A 24 kg battery stands in a truck with its back against a steel wall. Design what holds it there. It must come off with hand tools from the front, as the battery leaves that way.

The battery is 172 mm wide, 200 deep and 400 high. Datum is the middle of its lower front edge. Two M8 threads lie 23 mm ahead of it, 25 to each side, under a tray floor that is level with the battery's base. The tray's sides are turned up 2 mm from the battery and hold it sideways. The wall has an M6 thread on the centreline, 22 mm above the battery's top. On top, carrying handles begin 57 mm to each side of the centreline, and a plug begins 44 mm to the left.

Sponge pads, 4 mm thick, go between your part and the battery's front and top, squeezed to 3. Braking, at up to 4 m/s² with the truck empty, throws the battery forward with 96 N. Dry, indoors. 200 a year.

One bent strip can hold front and top together. It starts as a foot on the tray, climbs the battery's front, crosses its top and turns up the wall. Three screws hold it, all reached from the front or above.

Against 96 N, a 2 mm sheet 80 wide is ample. Its width comes from the top of the battery: 40 to each side of the centreline leaves 4 to the plug and 17 to the handles.

The strip's inner faces run 3 from the battery, in front and above, so that tightening the screws squeezes the pads by 1 mm and takes up the battery's tolerance. The holes are generous for the same reason, 9 for the M8 screws and 7.5 for the M6.

Laser cutting and three bends make it. Sheet that comes galvanised needs no coating afterwards, which suits a dry place behind a cover.

The model, in CadQuery:

```python
"""Battery strap. y runs back to the wall and z up; the middle of the battery's lower front edge is at (0, 135, 2)."""

import cadquery as cq

WALL_Y = 335
BATTERY_D = 200
BATTERY_H = 400
TRAY_T = 2
TRAY_SCREW_Y = 112
PAD_T = 3
SIDES = (-1, 1)

BEND_R = 2
WIDTH = 80

TRAY_SCREWS = [(s * 25, TRAY_SCREW_Y) for s in SIDES]
STRAP_SCREW_Z = TRAY_T + BATTERY_H + 22

front, top = WALL_Y - BATTERY_D - PAD_T, TRAY_T + BATTERY_H + PAD_T

# The section of the bent sheet, with sharp corners
near = [(TRAY_SCREW_Y - 14, TRAY_T), (front, TRAY_T), (front, top), (WALL_Y, top), (WALL_Y, top + 36)]
far = [
    (TRAY_SCREW_Y - 14, 2 * TRAY_T),
    (front - TRAY_T, 2 * TRAY_T),
    (front - TRAY_T, top + TRAY_T),
    (WALL_Y - TRAY_T, top + TRAY_T),
    (WALL_Y - TRAY_T, top + 36),
]
strap = cq.Workplane("YZ").polyline(near + far[::-1]).close().extrude(WIDTH / 2, both=True)

# Bends: the inside and outside of each corner
inside = [far[1], near[2], far[3]]
outside = [near[1], far[2], near[3]]
for corners, r in ((inside, BEND_R), (outside, BEND_R + TRAY_T)):
    for y, z in corners:
        strap = strap.edges(cq.selectors.NearestToPointSelector((0, y, z))).fillet(r)

# Screw holes
tray_holes = cq.Workplane("XY", origin=(0, 0, TRAY_T)).pushPoints(TRAY_SCREWS).circle(9 / 2).extrude(TRAY_T)
wall_hole = cq.Workplane("XZ", origin=(0, WALL_Y, STRAP_SCREW_Z)).circle(7.5 / 2).extrude(TRAY_T)

result = strap.cut(tray_holes).cut(wall_hole)
```
